- Core of a prosthetic little finger that fills out the hand but doesn't pinch.
- Datum: the finger shaft's axis; x forward, y toward the palm.
- The shaft is 6.5 mm across there, with a 2.98 mm reamed hole right through along x. Nothing may stand out behind it.
- A nylon sleeve is pushed round onto this part and glued. Its 4 mm passage follows a 33.45 mm radius about (10, 33), from 1° to 72° of curl. A plug fills the last 3 mm.
- A 10 N sideways push at the fingertip acts about 40 mm from the shaft's surface.
- It swings with the shaft and stops abruptly when the hand snaps shut.
- Damp. 60 needed a year.

A round rod can be both core and fastening, so I bend one piece of ground 3 mm spring-hard stainless 301. It is 0.02 mm larger than the hole, and the press fit holds it without a screw. A 0.3 mm chamfer starts it straight.

The root reaches 3 mm behind the shaft's axis. That uses nearly the whole hole and still ends 0.25 mm inside the far surface.

From the axis the rod runs 10 mm straight, then curls through 66° at 33 mm radius. It lies against the inner side of the sleeve's passage, and glue fills the rest. Stopping 6° before the sleeve's end leaves about 3.5 mm, enough for the plug.

The 10 N push bends the root by 10 x 40 = 400 N·mm. Over a section of 2.65 mm³ that is 150 MPa. The curl adds a twist of about 50 MPa in shear. Together they stay far below what spring-hard 301 bears.

The model, in build123d:

```python
"""Little wire."""

from build123d import *

LEAD_IN = 0.3
WIRE_D = 3
WIRE_TAIL = 3
WIRE_ARC = 66
LITTLE_FINGER = (10, 33)


def finger_wire(straight, radius):
    """The knuckle is its origin."""
    with BuildPart() as wire:
        with BuildLine():
            root = Line((-WIRE_TAIL, 0), (straight, 0))
            JernArc(root @ 1, root % 1, radius, WIRE_ARC)
        with BuildSketch(Plane.YZ.offset(-WIRE_TAIL)):
            Circle(WIRE_D / 2)
        sweep()
        chamfer(wire.faces().filter_by(GeomType.PLANE).edges(), LEAD_IN)
    return wire.part


result = finger_wire(*LITTLE_FINGER)
```
